Hinge pins of 20 mm diameter on an orchard sprayer must not creep out of their steel plates, and this part holds a pin's end. Each pin has an M10 thread, 20 mm deep, in the middle of its end. On one hinge both pin ends lie 0.1 mm inside the plates' outer faces; on another, a single end stands 2 mm out. The plates' bores fit the pins closely. As the hinges move, friction can drag a pin lengthwise with up to about 2 kN. Wet chemical mist settles on the part, and it must come off with a common spanner. Three go on each machine, 180 a year.

A plain disc under an M10 bolt does the job on all three pin ends, so one piece serves both hinges. It is laser cut from 4 mm S235, tumbled to break its edges, and zinc plated against the mist.

The disc is 32 mm across, so it overlaps the 20 mm bore by 6 mm all round. Its hole is 11 mm, the normal clearance for M10.

When friction pulls the pin, the plate's face presses on the disc's rim about 5 mm outside the bolt head's edge. With 2 kN spread round the head, the bending stress in 4 mm is about 75 MPa, well below the yield of 235 MPa. An M10 × 20 bolt then still has 16 mm in the pin's thread and doesn't reach its end.

CAD program (build123d, mm):

```python
"""Pin cap."""

from build123d import *

Z = Vector(0, 0, 1)
CLEAR = {3: 3.4, 4: 4.5, 5: 5.5, 6: 6.6, 8: 9, 10: 11, 12: 13.5}  # ISO 273 medium
CAP_T = 4


def along(at, way):
    """A place whose z points along way."""
    return Plane(origin=at, z_dir=way).location


def boss(d, points, way, length, mode=Mode.ADD):
    with Locations(*[along(p, way) for p in points]):
        Cylinder(d / 2, length, align=(Align.CENTER, Align.CENTER, Align.MIN), mode=mode)


def holes(d, points, way, depth):
    boss(d, points, way, depth, Mode.SUBTRACT)


with BuildPart() as part:
    boss(32, [(0, 0, 0)], Z, CAP_T)
    holes(CLEAR[10], [(0, 0, 0)], Z, CAP_T)

result = part.part
```
